Design the hoop that holds a camera arm over the front of an underwater hull. It is carried from the starboard side only, because the port side must fold away freely.

Count from the hull axis, x to port and z up. The hull is 178 mm in diameter and must slide through. The starboard frame plate has 4.5 mm holes at (−66, 76), (−125, 56) and (−100, 18). The arm's foot is 64 mm wide, centred on x 0, and has M4 holes at x ±15, z 102. The folding port piece starts at x 50.

Arm, camera and the gear on it weigh about 2 kg, centred some 100 mm ahead of the hoop. The picture must not shake when the vehicle is knocked. Fresh and salt water. One a year.

With support on one side only, the overhanging load twists the hoop: 20 N × 0.1 m is 2 N m. Thickness counts most against twist, so I use 12.7 mm aluminium 6061. At the crown, 22 mm deep, it is about six times as stiff in torsion as 6.35 mm plate, and the stress is only some 2.4 MPa.

The outline is laser-cut and anodised. Its inner edge has a radius of 91 mm, 2 mm clear of the hull. The crown runs on past the centre to x 48, so the whole 64 mm foot of the arm has a seat and 2 mm remain to the port piece.

On the starboard side the hoop widens into a cheek that takes in all three frame holes, spread over 59 mm across and 58 mm in height. A window in the cheek removes weight between them. All five holes are 4.5 mm, for M4 bolts.

CAD program (CadQuery, mm):

```python
"""Camera yoke. Here y is up, the brief's z; the front face lies at z = 0 and the thickness runs aft, toward -z."""

import cadquery as cq

CLEARANCE = {3: 3.4, 4: 4.5, 5: 5.5, 6: 6.6}  # ISO 273 medium
HULL_D = 178
SIDE_X = 147
YOKE_BOLTS = [(66, 76), (125, 56), (100, 18)]
HOOP_R = 91  # underside of the yoke
YOKE_T, YOKE_SPLIT = 12.7, 49
YOKE_EDGE = [(80, 11, 0), (106, 11, 6), (130, 35, 8), (130, 66, 5), (102, 79, 14), (87, 103, 20), (62, 113, 30)]
YOKE_WINDOW = [(116, 60, 3), (124, 38, 3), (101, 26, 3), (93, 46, 30), (78, 70, 3)]
ARM_BOLTS = [(-15, 102), (15, 102)]


def outline(corners):
    """A flat face through corners (x, y, radius)."""
    points = [(x, y) for x, y, _ in corners]
    face = cq.Sketch().polygon(points + points[:1])
    for x, y, radius in corners:
        if radius:
            face = face.reset().vertices(cq.selectors.NearestToPointSelector((x, y, 0))).fillet(radius)
    return face.reset()


def flipped(corners):
    return [(-x, *rest) for x, *rest in reversed(corners)]


def both_sides(corners):
    return corners + flipped(corners)


def yoke(left, right):
    """The hoop behind the frame plates, between two values of x."""
    hoop = cq.Workplane("XY").placeSketch(outline(both_sides(YOKE_EDGE))).extrude(-YOKE_T)
    hoop = hoop.cut(cq.Workplane("XY").circle(HOOP_R).extrude(-YOKE_T))
    for corners in (YOKE_WINDOW, flipped(YOKE_WINDOW)):
        hoop = hoop.cut(cq.Workplane("XY").placeSketch(outline(corners)).extrude(-YOKE_T))
    span = cq.Workplane("XY", origin=(left, -HULL_D, -YOKE_T)).box(
        right - left, 2 * HULL_D, YOKE_T, centered=False
    )
    return hoop.intersect(span)


# it ends short of the port piece, so that this can fold away
result = (
    yoke(-SIDE_X, YOKE_SPLIT - 1)
    .pushPoints(flipped(YOKE_BOLTS) + ARM_BOLTS)
    .hole(CLEARANCE[4])
)
```
